A robot's forearm rolls by ±190° in front of the elbow's flat nose, and a fitter needs to see at a glance when it stands at zero; this part, fixed to the forearm, shows it against a 2.5 mm dot on the nose, 76.5 mm from the roll axis. It stands radially in a 4 mm hole, 9 deep, whose 10 mm spot face lies 56.5 mm from the roll axis, and its own axis runs 12 mm in front of the nose and 7 mm in front of a fixed ring that reaches out to 57 mm. It carries no load but the odd knock from a sleeve or a rag, spatter lands on it, and 600 are needed a year.

Turned from C45 bar, the pointer is a pin, a short body and a cone.

The cone does the work. It narrows to 1 mm at the tip, 18 mm above the spot face and so 74.5 mm from the roll axis. That is just short of the dot, which stays visible beyond it. Half the tip's width at that radius is about 0.4°. The tip also stands 12 mm in front of the dot, so an eye 5° to one side misreads it by another 1 mm, or 0.8°. Seen without that slant, it is good enough for a check by eye.

The body is 9 mm wide: it seats fully on the 10 mm spot face and passes the fixed ring with 2.5 mm to spare. It stays cylindrical for 7 mm, so that fingers can hold it while it is set.

The pin is 3.96 mm wide and 6 long. That leaves a thin film for retaining compound in the 4 mm hole, and no screw has to fit into so small a part.

CAD program (build123d, mm):

```python
"""Zero pointer."""

import math
from build123d import *

LEAD_IN = 0.5
SLIP = 0.04
POINTER_PIN = (4, 6)


def outline(corners):
    """A face through corners (x, y) or (x, y, radius)."""
    points, turns = [Vector(c[0], c[1]) for c in corners], []
    for k, (here, corner) in enumerate(zip(points, corners)):
        back, on = (points[k - 1] - here).normalized(), (points[(k + 1) % len(points)] - here).normalized()
        r, half = (corner[2] if len(corner) > 2 else 0), math.radians(back.get_angle(on)) / 2
        run = r / math.tan(half)
        turns.append((here + back * run, here + (back + on).normalized() * (r / math.sin(half) - r) if r else None, here + on * run))
    with BuildSketch() as sketch:
        with BuildLine():
            for k, (start, crown, end) in enumerate(turns):
                if (turns[k - 1][2] - start).length > 1e-6:
                    Line(turns[k - 1][2], start)
                if crown is not None:
                    ThreePointArc(start, crown, end)
        make_face()
    return sketch.sketch


def steps(start, *lands):
    """The corners (radius, z) of stepped diameters, each given as (diameter, z of its end)."""
    ends = [start, *(z for _, z in lands)]
    return [(d / 2, z) for (d, _), *pair in zip(lands, ends, ends[1:]) for z in pair]


def section_of(outside, inside, edge=LEAD_IN):
    """The half section between two rising chains of corners, with square outer edges chamfered where there is room."""
    points, section = [Vector(p) for p in (*outside, *inside[::-1])], []
    for k, here in enumerate(points):
        back, on = points[k - 1] - here, points[(k + 1) % len(points)] - here
        if edge and here.X > 0 and on.cross(back).Z > 0 and abs(back.dot(on)) < 1e-6 and min(back.length, on.length) > 2 * edge:
            section += [here + back.normalized() * edge, here + on.normalized() * edge]
        else:
            section.append(here)
    return [(p.X, p.Y) for p in section]


def turned(section, face=Plane.XY):
    with BuildPart() as part:
        revolve(Plane.XZ * outline(section), Axis.Z)
    return part.part if face is Plane.XY else face * part.part


POINTER_SECTION = section_of([*steps(-POINTER_PIN[1], (POINTER_PIN[0] - SLIP, 0), (9, 7)), (0.5, 18)], steps(-POINTER_PIN[1], (0, 18)))

with BuildPart() as part:
    add(turned(POINTER_SECTION))

result = part.part
```
